Please design the chassis of a palm-size ducted quadcopter, 12,000 a year. Datum: craft centre on the floor, z up, nose toward -y; mm.

- Motors: axes (±23, ±23), mounting faces at z = 2. Three M1.4 x 3 screws from below on a 6.6 circle, one pointing outward; heads 2.5 x 0.5; at most 1.5 may enter the motor.
- Propellers: 31 across, blades from z = 11.6 to 15.3, guarded all round.
- Circuit board: four grommets on the x and y axes, 18.03 out, resting at z = 11.8, bored 2.4 up to z = 13. Tapping screws of 1.2 reach down to z = 9.9.
- Cell: 11.6 wide, 5.7 to 6.0 thick, 8 g. Slides in along y by hand, stays at 10 g, and keeps below a USB socket at (0, 12, 8.4).
- Motor plugs hang at (±11.65, ±1.72) down to z = 7.1.
- Canopy starts at z = 15.8.

Loads: 10 N down, shared by the four grommets, standing on a table; 2 m falls at 32 g.

Falls and a springy cell holder call for a tough, light plastic, and the volume carries a mould: injection-moulded polypropylene, one piece, opening along z.

- Ducts: 32 mm bore, about 0.5 mm off the tips, from z = 9.6 to 15.5, flared at the top.
- Struts: three a duct, 1.0 mm thick at the floor. The 10 N push comes in on the ducts' inner sides and puts about 1.25 N on each inner strut, or 22 MPa at the thinnest section.
- Seats: 2 mm thick and serving as feet, so the screw heads sit in 0.5 mm pockets. The screws then enter the motors by 1.5 mm.
- Posts: 2.4 mm across with a 0.95 mm pilot hole, on bars and webs that tie neighbouring ducts together.
- Cell slot: 12 mm wide, with two floor and two roof straps bowed 0.45 mm inward. The 5.3 mm between their lands grips both cell thicknesses. The straps are staggered along y, so the mould needs no slide there. Pads under the front and rear posts keep the cell off the USB socket.

The model, in build123d:

```python
"""Frame."""

import functools
import math
from build123d import *

ARM = 23  # rotor axes from the centre, along x and y
BOARD_PATTERN = 25.5  # whoop standard, turned 45 degrees
POST_AT = BOARD_PATTERN / math.sqrt(2)
DRAFT = 1
SLOPE = math.tan(math.radians(DRAFT))
DUCT_R, DUCT_WALL = 16, 0.95  # polypropylene doesn't fill a thinner wall in this shop
DUCT_BOTTOM, FLARE_Z, LIP_Z, DUCT_TOP = 9.6, 12.8, 14.8, 15.5
LIP_R = 18
STRUT_T = 1  # at the floor; thinner struts, bars and rails don't fill in this shop
STRUT_OUTSIDE = [(DUCT_R + DUCT_WALL - 0.05, DUCT_BOTTOM), (14.3, 2.7), (10, 0.5), (5, 0.05)]  # corners, as radius and height
STRUT_INSIDE = [(DUCT_R - 0.2, DUCT_BOTTOM), (13.1, 4), (9.8, 2.25), (5, 1.95)]
STRUT_BENDS = (4.5, 6)
DUCT_BLEND, SEAT_BLEND = 1.2, 3  # radii with which a strut runs into its duct and its seat
SEAT_TOP = 2
SEAT_HUB_R, SEAT_LOBE_R, SEAT_LOBE_AT, SEAT_HOLE = 3.2, 2, 3.7, 2.4
MOTOR_PCD, MOTOR_SCREW_HOLE = 6.6, 1.5  # 07xx motor standard: three M1.4
HEAD_POCKET, HEAD_SUNK = 2.7, 0.5  # the screws' heads lie flush under the seat
WEB_AT, WEB_T, WEB_HALF = 29.8, 0.8, 10.5
WINDOW_HALF, WINDOW_CORNER = 7.5, 0.55
BAR_T, BAR_TOP, BAR_AT = 1, 11.8, 19.9
PAD_D, PAD_AT, PAD_TOP = 1.3, 5.5, 15.7  # ejector pads
POST_D, POST_TOP, POST_PILOT, PILOT_FLOOR = 2.4, 13, 0.95, 9.3  # inside the grommets
BOSS_D, BOSS_BOTTOM = 3.6, 8.3
CELL_W, CELL_H = 11.6, 6  # the usual 1S 300 mAh stick cell
CRADLE_W, CRADLE_Z, RAIL_T, RAIL_H = CELL_W + 0.4, 1.4, 1, 1.5
RAIL_OUTSIDE, RAIL_INSIDE = [(16.6, DUCT_BOTTOM), (14.4, CRADLE_Z)], [(14.7, DUCT_BOTTOM), (13.1, CRADLE_Z + RAIL_H)]
RAIL_BENDS, FIN_TO = (3.6, 2.4), 21
STRAP_T, STRAP_BOW, STRAP_LAND, STRAP_RAMP, RAMP_ANGLE = 1.2, 0.45, 5, 0.6, 30
FLOOR_Y, FLOOR_W, ROOF_Y, ROOF_W, HOOP_FLARE = 3.4, 4.2, 8.2, 3.6, 0.3  # the floor ends short of the USB plug's way
ROOF_Z = CRADLE_Z + CELL_H + 0.2
SKID_Z, SKID_W, SKID_L, SKID_RAMP = ROOF_Z + 0.1, 7, 4.4, 0.7  # flat pads under the front and rear posts keep the cell off the USB socket
PEG_ANGLE, PEG_BOTTOM, PEG_R, NUB_ANGLE = 122, 12.2, 20.8, 10
PEG_NECK, PEG_HEAD = 1.5, (1.2, 2.8)
UP = (Align.CENTER, Align.CENTER, Align.MIN)


def ring_of(shape, count, radius=0, start=0):
    """Separate copies of a shape round the z axis."""
    return [shape.transformed(offset=(radius, 0, 0)).transformed(rotate=(0, 0, start + 360 * k / count)) for k in range(count)]


def turned(*points):
    """A solid of revolution about z through (radius, height) points."""
    with BuildPart() as part:
        with BuildSketch(Plane.XZ):
            with BuildLine():
                Polyline(*points, close=True)
            make_face()
        revolve(axis=Axis.Z)
    return part.part


def strut_curve(corners):
    """An edge of a strut: down from the duct, round the knee and in to the motor seat."""
    return FilletPolyline(*corners, radius=STRUT_BENDS)


def strut_slab():
    """An upright plate along +x that thickens from the floor upward, and flares under the duct and at the motor seat."""
    foot, neck = STRUT_T / 2, STRUT_T / 2 + DUCT_BOTTOM * SLOPE
    with BuildPart() as slab:
        with BuildSketch(Plane.YZ):
            with BuildLine():
                flank = Line((foot, -0.5), (neck, DUCT_BOTTOM - DUCT_BLEND))
                blend = JernArc(flank @ 1, flank % 1, DUCT_BLEND, -70)
                Polyline(blend @ 1, ((blend @ 1).X, DUCT_TOP), (0, DUCT_TOP), (0, -0.5), flank @ 0)
            make_face()
            mirror(about=Plane.YZ)
        extrude(amount=LIP_R)
        with BuildSketch(Plane.XY.offset(-0.5)):
            reach = math.sqrt((SEAT_LOBE_R + SEAT_BLEND) ** 2 - (foot + SEAT_BLEND) ** 2)
            with Locations((SEAT_LOBE_AT, 0)):
                Rectangle(reach, 1.3 * SEAT_LOBE_R, align=(Align.MIN, Align.CENTER))
            with Locations(*[(SEAT_LOBE_AT + reach, s * (foot + SEAT_BLEND - 0.03)) for s in (1, -1)]):
                Circle(SEAT_BLEND, mode=Mode.SUBTRACT)
        extrude(amount=SEAT_TOP + 1)
    return slab.part


@functools.cache
def duct():
    """One duct about its rotor's axis, with its struts and motor seat; the outer strut points along +x."""
    throat, outside = DUCT_R + (FLARE_Z - DUCT_BOTTOM) * SLOPE, DUCT_R + DUCT_WALL
    with BuildPart() as part:
        with BuildSketch(Plane.XZ):
            with BuildLine():
                strut_curve(STRUT_OUTSIDE)
                strut_curve(STRUT_INSIDE)
                Line(STRUT_OUTSIDE[0], STRUT_INSIDE[0])
                Line(STRUT_OUTSIDE[-1], STRUT_INSIDE[-1])
            make_face()
        revolve(axis=Axis.Z)
        add(Compound(ring_of(strut_slab(), 3)), mode=Mode.INTERSECT)
        with BuildSketch(Plane.XZ):
            with BuildLine():
                Line((DUCT_R, DUCT_BOTTOM), (outside - 0.05, DUCT_BOTTOM))
                wall = Line((outside - 0.05, DUCT_BOTTOM), (outside + 0.05, FLARE_Z))
                TangentArc(wall @ 1, (LIP_R, LIP_Z), tangent=(0.2, 1))
                RadiusArc((LIP_R, LIP_Z), (LIP_R - 0.6, DUCT_TOP), -0.75)
                bore = Line((DUCT_R, DUCT_BOTTOM), (throat, FLARE_Z))
                TangentArc(bore @ 1, (LIP_R - 0.6, DUCT_TOP), tangent=bore % 1)
            make_face()
        revolve(axis=Axis.Z)
        with BuildSketch() as seat:
            Circle(SEAT_HUB_R)
            with PolarLocations(SEAT_LOBE_AT, 3):
                Circle(SEAT_LOBE_R)
            fillet([v for v in seat.vertices() if abs(math.hypot(v.X, v.Y) - SEAT_HUB_R) < 0.01], 2.5)
            Circle(SEAT_HOLE / 2, mode=Mode.SUBTRACT)
            with PolarLocations(MOTOR_PCD / 2, 3):
                Circle(MOTOR_SCREW_HOLE / 2, mode=Mode.SUBTRACT)
        extrude(amount=SEAT_TOP)
        with PolarLocations(MOTOR_PCD / 2, 3):
            Cylinder(HEAD_POCKET / 2, HEAD_SUNK, align=UP, mode=Mode.SUBTRACT)
    return part.part


def duct_clearance():
    """Up to the middle of a duct's wall: what joins the duct ends here."""
    middle = DUCT_R + DUCT_WALL / 2
    return turned((0, 0), (middle, 0), (middle, FLARE_Z), (LIP_R - 0.7, LIP_Z), (0, LIP_Z))


def web_circle():
    """Centre distance and radius of the web's outer face, which runs out on both ducts."""
    reach, out = DUCT_R + DUCT_WALL - 0.1, WEB_AT - ARM
    radius = (ARM**2 + out**2 - reach**2) / (2 * (reach - out))
    return WEB_AT + radius, radius


def post_bars():
    """The spine and the cross bar that meet at the rear post, in plan."""
    with BuildSketch() as bars:
        with Locations((0, POST_AT)):
            Rectangle(BAR_T, WEB_AT - WEB_T / 2 - POST_AT, align=(Align.CENTER, Align.MIN))
        with BuildLine():
            ThreePointArc((-PAD_AT, BAR_AT), (0, POST_AT), (PAD_AT, BAR_AT))
        trace(line_width=BAR_T)
    return bars.sketch


@functools.cache
def bridge():
    """What joins two ducts, here the rear ones: web, spine, cross bar, ejector pads and board post."""
    centre, radius = web_circle()
    lean = (LIP_Z - DUCT_BOTTOM) * SLOPE
    with BuildPart() as part:
        with Locations((0, WEB_AT - 2, DUCT_BOTTOM)):
            Box(2 * WEB_HALF, 8, LIP_Z - DUCT_BOTTOM, align=(Align.CENTER, Align.MIN, Align.MIN))
        with Locations((0, centre, DUCT_BOTTOM)):
            Cone(radius, radius - lean, LIP_Z - DUCT_BOTTOM, align=UP, mode=Mode.SUBTRACT)
        with BuildSketch(Plane.XY.offset(DUCT_BOTTOM)) as window:
            with Locations((0, WEB_AT)):
                Rectangle(2 * WINDOW_HALF, 8)
            with Locations((0, centre)):
                Circle(radius + WEB_T, mode=Mode.SUBTRACT)
            fillet(window.vertices().group_by(Axis.Y)[-1], WINDOW_CORNER)
        extrude(amount=LIP_Z - DUCT_BOTTOM, taper=0.6 * DRAFT, mode=Mode.SUBTRACT)
        with BuildSketch(Plane.XY.offset(DUCT_BOTTOM)):
            add(post_bars())
        extrude(amount=BAR_TOP - DUCT_BOTTOM)
        with BuildSketch(Plane.XY.offset(LIP_Z)):
            with GridLocations(2 * PAD_AT + 1.4, 1, 2, 1), Locations((0, BAR_AT)):
                RectangleRounded(PAD_D + 1.5, PAD_D + 0.1, 0.4)
        extrude(amount=DUCT_BOTTOM - LIP_Z, taper=DRAFT)
        with GridLocations(2 * PAD_AT, 1, 2, 1), Locations((0, BAR_AT, LIP_Z)):
            Cone(PAD_D / 2, PAD_D / 2 - 0.1, PAD_TOP - LIP_Z, align=UP)
        with Locations((ARM, ARM), (-ARM, ARM)):
            add(duct_clearance(), mode=Mode.SUBTRACT)
        with BuildSketch(Plane.XZ.offset(-POST_AT)):
            boss, post = BOSS_D / 2, POST_D / 2
            Polygon((0, BOSS_BOTTOM), (boss - 0.35, BOSS_BOTTOM), (boss - 0.05, BOSS_BOTTOM + 0.3), (boss, BAR_TOP), (post, BAR_TOP),
                    (post - 0.04, POST_TOP - 0.15), (post - 0.15, POST_TOP), (0, POST_TOP), align=None)
        revolve(axis=Axis((0, POST_AT, 0), (0, 0, 1)))
        with Locations((0, POST_AT, PILOT_FLOOR)):
            Cone(POST_PILOT / 2 - 0.03, POST_PILOT / 2 + 0.03, POST_TOP - PILOT_FLOOR, align=UP, mode=Mode.SUBTRACT)
    return part.part


def rail_curve(corners, radius):
    (top, top_z), (knee, knee_z) = corners
    return FilletPolyline((-top, top_z), (-knee, knee_z), (knee, knee_z), (top, top_z), radius=radius)


def strap_section(x, y, z, width, toward, ramp=STRAP_RAMP):
    """Across a strap at x. Its face lies at z, looks up (toward 1) or down (-1), and has a lead-in at both edges."""
    half, run = width / 2, ramp / math.tan(math.radians(RAMP_ANGLE))
    side = [(half - run, 0), (half, ramp), (half, STRAP_T)]
    with BuildSketch(Plane.YZ.offset(x)) as section:
        corners = side + [(-u, v) for u, v in side[::-1]]
        Polygon(*[(y + u, z - toward * v) for u, v in corners[::-toward]], align=None)
    return section.sketch


def strap(y, z, width, toward):
    """From rail to rail, bowed toward the cell, with a flat land in the middle."""
    stations = [(-CRADLE_W / 2 - RAIL_T / 2, 0), (-CRADLE_W / 2, 0), (-STRAP_LAND / 2, STRAP_BOW)]
    with BuildPart() as part:
        loft([strap_section(x, y, z + toward * bow, width, toward) for x, bow in stations + [(-x, bow) for x, bow in stations[::-1]]], ruled=True)
    return part.part


def hoop_outline(top):
    """A roof strap's leg, seen from the side; it widens down to the rail."""
    with BuildSketch(Plane.YZ) as outline:
        side = [(ROOF_W / 2 + HOOP_FLARE, CRADLE_Z + RAIL_H - 0.1), (ROOF_W / 2, ROOF_Z + STRAP_RAMP), (ROOF_W / 2, top)]
        Polygon(*[(ROOF_Y + u, z) for u, z in side + [(-u, z) for u, z in side[::-1]]], align=None)
    return outline.sketch


def slot_end():
    """The rear half of the cell's slot: a floor strap under the rails, a roof strap on two legs, and the pad under the post."""
    half, top = CRADLE_W / 2, ROOF_Z + STRAP_T
    with BuildPart() as part:
        with BuildSketch(Plane.XZ):
            foot, lean = half + 0.03, (top - CRADLE_Z - RAIL_H) * SLOPE
            Polygon((foot, CRADLE_Z + RAIL_H - 0.1), (foot + RAIL_T, CRADLE_Z + RAIL_H - 0.1), (foot + RAIL_T - lean, top), (foot - lean, top), align=None)
        extrude(amount=-2 * ROOF_Y)
        extrude(hoop_outline(top), amount=CRADLE_W, mode=Mode.INTERSECT)
        with Locations((half + RAIL_T / 2 + 0.015, FLOOR_Y, CRADLE_Z - STRAP_T)):
            Box(RAIL_T, FLOOR_W, STRAP_T + 0.1, align=UP)
        mirror(about=Plane.YZ)
        add([strap(FLOOR_Y, CRADLE_Z, FLOOR_W, 1), strap(ROOF_Y, ROOF_Z, ROOF_W, -1)])
        extrude(strap_section(0, POST_AT, SKID_Z, SKID_L, -1, SKID_RAMP), amount=SKID_W / 2, both=True)
        with BuildSketch(Plane.XY.offset(SKID_Z + STRAP_T)):
            add(post_bars())
            with Locations((0, POST_AT)):
                Rectangle(SKID_W, SKID_L, mode=Mode.INTERSECT)
                Circle(BOSS_D / 4, mode=Mode.SUBTRACT)
        extrude(amount=DUCT_BOTTOM - SKID_Z - STRAP_T)
    return part.part


@functools.cache
def cradle():
    """Two rails that hang from the ducts, and the slot between them into which the cell slides from either end."""
    half = CRADLE_W / 2
    with BuildPart() as part:
        with BuildSketch(Plane.YZ.offset(half - 1)):
            with BuildLine():
                rail_curve(RAIL_OUTSIDE, RAIL_BENDS[0])
                rail_curve(RAIL_INSIDE, RAIL_BENDS[1])
                for s in (1, -1):
                    Polyline((s * RAIL_OUTSIDE[0][0], DUCT_BOTTOM), (s * FIN_TO, DUCT_BOTTOM), (s * FIN_TO, LIP_Z), (s * (RAIL_INSIDE[0][0] + 0.1), LIP_Z), (s * RAIL_INSIDE[0][0], DUCT_BOTTOM))
            make_face()
        extrude(amount=3)
        with BuildSketch(Plane.XZ):
            lean = LIP_Z * SLOPE * 0.6
            Polygon((half, 0), (half + RAIL_T, 0), (half + RAIL_T + lean, LIP_Z), (half + lean, LIP_Z), align=None)
        extrude(amount=FIN_TO, both=True, mode=Mode.INTERSECT)
        with Locations((ARM, ARM), (ARM, -ARM)):
            add(duct_clearance(), mode=Mode.SUBTRACT)
        mirror(about=Plane.YZ)
        add(ring_of(slot_end(), 2))
    return part.part


def peg():
    """The T-shaped peg and its two nubs on the back of the rear left duct."""
    with BuildPart() as part:
        with BuildSketch(Plane.XY.offset(PEG_BOTTOM)):
            with Locations(Pos(ARM, ARM) * Rot(Z=PEG_ANGLE)):
                with Locations((DUCT_R + DUCT_WALL / 2, 0)):
                    Rectangle(PEG_R - DUCT_R - 1, PEG_NECK, align=(Align.MIN, Align.CENTER))
                with Locations((PEG_R, 0)):
                    RectangleRounded(*PEG_HEAD, 0.4, align=(Align.MAX, Align.CENTER))
                with PolarLocations(LIP_R - 0.5, 2, -NUB_ANGLE, 4 * NUB_ANGLE):
                    RectangleRounded(2.2, 1.1, 0.4)
        extrude(amount=LIP_Z - PEG_BOTTOM)
        with Locations((ARM, ARM)):
            add(duct_clearance(), mode=Mode.SUBTRACT)
    return part.part


with BuildPart() as frame:
    add(ring_of(duct(), 4, ARM * math.sqrt(2), 45))
    add(ring_of(bridge(), 4))
    add(cradle())
    add([peg(), peg().mirror(Plane.YZ)])

result = frame.part
```
